- Bottom of a welded vacuum vessel with a fibre lining and upright heating rods.
- It fits between side walls 714 apart and front and back walls 656 apart. Datum: the centre line and the front edge.
- Two wells hang below it, 80 x 480 inside with walls 8 thick, centred 225 either side and 321 back. Five rods reach down into each, the first 117 back, then every 91. Ceramic collars 54 across hang through the floor round them.
- Stiffening bars run front to back underneath, 60 either side, from 66 back to the back wall. Bars of 8 x 35, 70 long, carry the wells' inner walls on in front and behind.
- Sockets with 11.8 spigots are welded on below: gas on the centre line, 366 back; vacuum switch 95 to the right, 117 back.
- Four feet of 35 x 50 stand 330 either side, 91 and 591 back. Each carries less than 1.6 kN.
- The lining lies on top.
- Vacuum presses it upward with 0.1 MPa, at 1.5 times under yield.
- 60 a year.

Two long openings take much of the floor away, so it must get its stiffness from what is welded beneath. The wells' inner walls lie 181 from the centre line and the bars 60, so no strip there is wider than 121. At 6.35 thick it is stressed to 0.5 x 0.1 x 121² / 6.35² = 18 MPa if the bars are rigid. They give, as they span the floor's depth themselves. With no help from them the floor would span the 362 between the wells' inner walls, at 0.5 x 0.1 x 362² / 6.35² = 162 MPa, so the true stress lies between the two. S355 yields at 355, which allows 237. The whole floor is still to be proof tested.

I laser cut it in one piece, 714 x 656. The openings are 80 x 480, the same as the wells inside, so the well walls meet the plate right at the edge. The collars then have 13 free on either side and 9 in front. 

Two 12 holes take the sockets' spigots and hold them in place for welding. Nothing rises above the upper face, as the lining rests on it. The feet sit within 10 of the side walls, so the weight passes almost straight from wall to foot.

The part in CadQuery (millimetres):

```python
"""Floor plate.

The origin is the middle of its underside, 328 behind the front edge; y runs rearward.
The Y constants count from a line 9.35 in front of that edge.
"""

import cadquery as cq

WALL = 6.35
DEPTH = 750
FLUE_Y = DEPTH / 2
VESSEL_W = 714
VESSEL_D = 656
VESSEL_Y = 3
VESSEL_BACK = VESSEL_Y + VESSEL_D + 2 * WALL
VESSEL_MID_Y = (VESSEL_Y + VESSEL_BACK) / 2
OPENING_R = 5
WELL = (80, 480, 88)
WELL_Y = 330
SMALL_SOCKET = (16, 45, 12, 7, 14)
VACUUM_SWITCH_X = 95
ROD_X = 225
ROD_Y = 126
SIDES = (-1, 1)

wells = (
    cq.Workplane("XY")
    .pushPoints([(side * ROD_X, WELL_Y - VESSEL_MID_Y) for side in SIDES])
    .rect(*WELL[:2])
    .extrude(WALL)
    .edges("|Z")
    .fillet(OPENING_R)
)

plate = (
    cq.Workplane("XY")
    .box(VESSEL_W, VESSEL_D, WALL, centered=(True, True, False))
    .cut(wells)
    .faces(">Z")
    .workplane(origin=(0, 0, WALL))
    .pushPoints([(0, FLUE_Y - VESSEL_MID_Y), (VACUUM_SWITCH_X, ROD_Y - VESSEL_MID_Y)])
    .hole(SMALL_SOCKET[2])
)

result = plate
```
